Two M5 bolts clamp the drone's hollow wing to its body. Each needs something inside the wing that stops the bolt from crushing it and that hands the lift over from the wing's main member. Twelve a year.

Take distances behind the leading edge and heights from the chord line. The bolt leans 4° to the wing: it is at 70.5 by the upper skin and at 73 by the lower. The skins' inner faces are about 25 above and 9 below. The member's upright web presents its front face at 84.5. Metal strips lie along its top and bottom, 1 mm thick, and reach forward to 77. Foam leaves 16 mm of width round the bolt and ends at 74, so that the space from there to the web is free.

Lift is 125 N per bolt at 4 g. Tightening adds about 1 kN of clamping.

The part joins a leaning tube to an upright plate and ends in two curved faces. Printing makes that in one piece without tooling, so I print it solid in ASA.

The tube is 14 mm across with a 5.5 mm hole along the bolt's own axis. That leaves 130 mm² under the clamping force, or about 8 MPa. At the lower skin the notch for the metal strip takes 25 mm² of it, so the foot sees about 9.5 MPa. A wider tube would not fit the foam's 16 mm slot with room for error.

A flange, 30 mm wide and 2.5 mm thick, is bonded to the web's front face, and an 8 mm wide rib ties the tube to it. Over roughly 30 × 32 mm the glue sees only 125 / 960 = 0.13 MPa of shear. The bolt pulls 13 mm ahead of it, which adds 125 × 13 / (30 × 32² / 6) = 0.32 MPa of pull at the flange's upper or lower end, before the skins help. That is still little.

Top and bottom follow the skins' inner faces, so the clamping force passes straight through. The corners are notched where the metal strips run past.

The part in FreeCAD (millimetres):

```python
"""Bolt post. Keeps a wing bolt from crushing the wing, and takes the lift from the member's web"""

import math
import FreeCAD as App
import Part
from FreeCAD import Vector

GLUE = 0.05
PLY = 3  # ribs, bulkheads and trays
SIDES = (1, -1)  # upper, lower
FOIL = [(0.0125, 0.020, -0.013), (0.03, 0.033, -0.019), (0.08, 0.057, -0.027), (0.17, 0.080, -0.033), (0.3, 0.094, -0.035),
        (0.45, 0.091, -0.031), (0.6, 0.073, -0.021), (0.7, 0.056, -0.016)]
CHORD, PANEL = 280, 900
SKIN, EDGE = 0.7, 0.75  # half the trailing edge
WING_Z = 166
INCIDENCE = 4
BOLT_Y = -72
MEMBER_Y, CAP, CAP_W = -86, 1, 18  # compression members
WING = App.Placement(Vector(0, 0, WING_Z), App.Rotation(Vector(1, 0, 0), INCIDENCE))


def spline_slopes(points, ends, knots):
    """Derivatives at the points of a smooth cubic spline with these end derivatives."""
    steps = [b - a for a, b in zip(knots, knots[1:])]
    slopes = [ends[0]] + [Vector() for _ in points[1:-1]] + [ends[1]]
    for _ in range(80):
        for i in range(1, len(points) - 1):
            h, k = steps[i - 1], steps[i]
            pull = (points[i] - points[i - 1]) * (3 * k / h) + (points[i + 1] - points[i]) * (3 * h / k)
            slopes[i] = (pull - slopes[i - 1] * k - slopes[i + 1] * h) * (1 / (2 * (h + k)))
    return slopes


def make_spline(points, ends, knots):
    slopes = spline_slopes(points, ends, knots)
    poles = [points[0]]
    for i in range(len(points) - 1):
        third = (knots[i + 1] - knots[i]) / 3
        poles += [points[i] + slopes[i] * third, points[i + 1] - slopes[i + 1] * third]
    poles.append(points[-1])
    curve = Part.BSplineCurve()
    curve.buildFromPolesMultsKnots(poles, [4] + [2] * (len(knots) - 2) + [4], knots, False, 3)
    return curve


def crossing(curve, y):
    """The point of a curve that has this y."""
    a, b = curve.FirstParameter, curve.LastParameter
    for _ in range(40):
        middle = (a + b) / 2
        a, b = (middle, b) if curve.value(middle).y > y else (a, middle)
    return curve.value(a)


def foil_edges(side, inset=0.0):
    """The upper (1) or lower (-1) face of a wing section: a curve from the leading edge, then a line to the trailing edge."""
    line = [Vector(0, 0, 0)]
    line += [Vector(0, -a * CHORD, (u if side > 0 else l) * CHORD) for a, u, l in FOIL]
    line.append(Vector(0, -CHORD, side * EDGE))
    knots = [0.0] + [math.sqrt(a) + a for a, _, _ in FOIL]
    aft = (line[-1] - line[-2]).normalize()
    ends = [Vector(0, 0, side * 0.17 * CHORD), aft * (0.63 * CHORD)]
    ways = [s * (1 / s.Length) for s in spline_slopes(line[:-1], ends, knots)] + [aft]
    points = [p + Vector(0, -w.z, w.y) * (side * inset) for p, w in zip(line, ways)]
    points[-1] = points[-1] - aft * ((points[-1].y + CHORD) / aft.y)
    ends[0] = ends[0] * (1 - inset / (0.03 * CHORD))
    return make_spline(points[:-1], ends, knots), points[-2:]


def foil_face(inset=0.0, keep=1.0):
    """A whole wing section, with this share of its straight rear part."""
    (upper, top), (lower, bottom) = (foil_edges(side, inset) for side in SIDES)
    rear = Part.makePolygon([top[0], top[0] + (top[1] - top[0]) * keep,
                             bottom[0] + (bottom[1] - bottom[0]) * keep, bottom[0]])
    return Part.Face(Part.Wire([upper.toShape()] + rear.Edges + [lower.toShape()]))


def foil_z(side, y, inset=0.0):
    return crossing(foil_edges(side, inset)[0], y).z


def wing_room():
    """The inside of the centre panel."""
    face = foil_face(SKIN + GLUE, 0.9).translated(Vector(-PANEL / 2, 0, 0))
    return face.extrude(Vector(PANEL, 0, 0))


BOLT_SEAT = WING.multVec(Vector(0, BOLT_Y + 1.5, foil_z(1, BOLT_Y + 1.5))).z + GLUE


def bolt_cylinder(radius, height):
    """A cylinder centred on an upright wing bolt, as the wing has it."""
    axis = WING.inverse() * App.Placement(Vector(0, BOLT_Y, BOLT_SEAT), App.Rotation())
    return Part.makeCylinder(radius, height, Vector(0, 0, -height / 2)).transformed(axis.toMatrix())


def member_face(side):
    """Height of a cap's outer face: under the skin."""
    return side * min(side * foil_z(side, MEMBER_Y + d * CAP_W / 2, SKIN + GLUE) for d in SIDES)


def cap_seats():
    """What the centre caps take from a wing section."""
    wide = CAP_W + 0.6
    seats = []
    for side in SIDES:
        z = member_face(side) + side * (5 - CAP - GLUE)
        seats.append(Part.makeBox(40, wide, 10, Vector(-20, MEMBER_Y - wide / 2, z - 5)))
    return seats


boxes = [Part.makeBox(wide, deep, 80, Vector(-wide / 2, MEMBER_Y + PLY / 2 + GLUE, -40))
         for wide, deep in ((30, 2.5), (8, 10))]
post = bolt_cylinder(7, 90).multiFuse(boxes).removeSplitter()
post = post.cut(bolt_cylinder(2.75, 90))
post = post.common(wing_room())
for seat in cap_seats():
    post = post.cut(seat)

result = post.removeSplitter()
Part.show(result)
```
